- The part stiffens a 3 mm sheet steel deck from below, beside two of the four rubber mounts that carry a compressor's machinery.
- Datum: the deck's underside and its centre plane.
- The deck's folded sides are 614 mm apart inside, with bends of 3 mm inside radius. Return lips lie 45 mm down and leave an opening of 560 mm between them.
- Mounts: 240 mm to each side, 16 mm from the part's mid-plane. Their nuts under the deck are 17 mm across flats, and are welded on after this part is in.
- Load: an estimated 180 kg on four mounts, so 440 N each.
- A steel conduit, 25 mm outside, crosses at right angles 170 mm right of centre, with its axis 23 mm down. It is already in place when this part goes in from below.
- 800 a year.

Two mounts press on a thin deck 67 mm from its sides. A flat rib of S235, 611 x 44 x 3 mm, laser cut and welded under the deck, gives it depth. It fills the height above the lips but for 1 mm, and leaves 1.5 mm at each end. Its corners are cut by 6 mm to clear the bends.

The conduit needs a notch open at the top, 35.5 mm deep, on whose floor it rests. Only 8.5 mm of rib remains below, and this is the weakest section. There the deck and the strip work as two flanges 41 mm apart: 440 × 67 / 41 = 719 N, and over 8.5 × 3 mm that makes 28 MPa.

The notch is 40 mm wide for assembly. The rib is longer than the opening between the lips, so it goes in turned by 37° about the conduit. That takes 25 / cos 37° + 3 × tan 37° = 34 mm. As it turns back above the lips, it sweeps over the place of one mount's nut, so the nuts must come after it.

The model, in FreeCAD:

```python
"""Deck rib. Its upper edge lies on z = 0; the corners clear the base's bends, and the supply conduit lies in the notch."""

import FreeCAD as App
import Part
from FreeCAD import Vector

FRAME_W = 620
DECK_Z = 720
BASE_T = 3
POWER_GLAND_XS = (170, 110)
SUPPLY_X, SUPPLY_Z = POWER_GLAND_XS[0], 694
CONDUIT_D = 25
DECK_RIB_L, DECK_RIB_H, DECK_RIB_T, CABLE_NOTCH = FRAME_W - 3 * BASE_T, 44, 3, (40, DECK_Z - BASE_T - SUPPLY_Z + CONDUIT_D / 2)


def block(xs, ys, zs):
    """A box between pairs of coordinates; a single number is a width about zero."""
    spans = [sorted(v) if isinstance(v, tuple) else (-v / 2, v / 2) for v in (xs, ys, zs)]
    return Part.makeBox(*(b - a for a, b in spans), Vector(*(a for a, b in spans)))


def edges_along_y(shape):
    return [e for e in shape.Edges if e.BoundBox.YLength > 1]


rib = block(DECK_RIB_L, DECK_RIB_T, (-DECK_RIB_H, 0))
rib = rib.makeChamfer(2 * BASE_T, edges_along_y(rib))

notch = block((SUPPLY_X - CABLE_NOTCH[0] / 2, SUPPLY_X + CABLE_NOTCH[0] / 2), 2 * DECK_RIB_T, 2 * CABLE_NOTCH[1])
notch = notch.makeFillet(10, edges_along_y(notch))

result = rib.cut(notch)
Part.show(result)
```
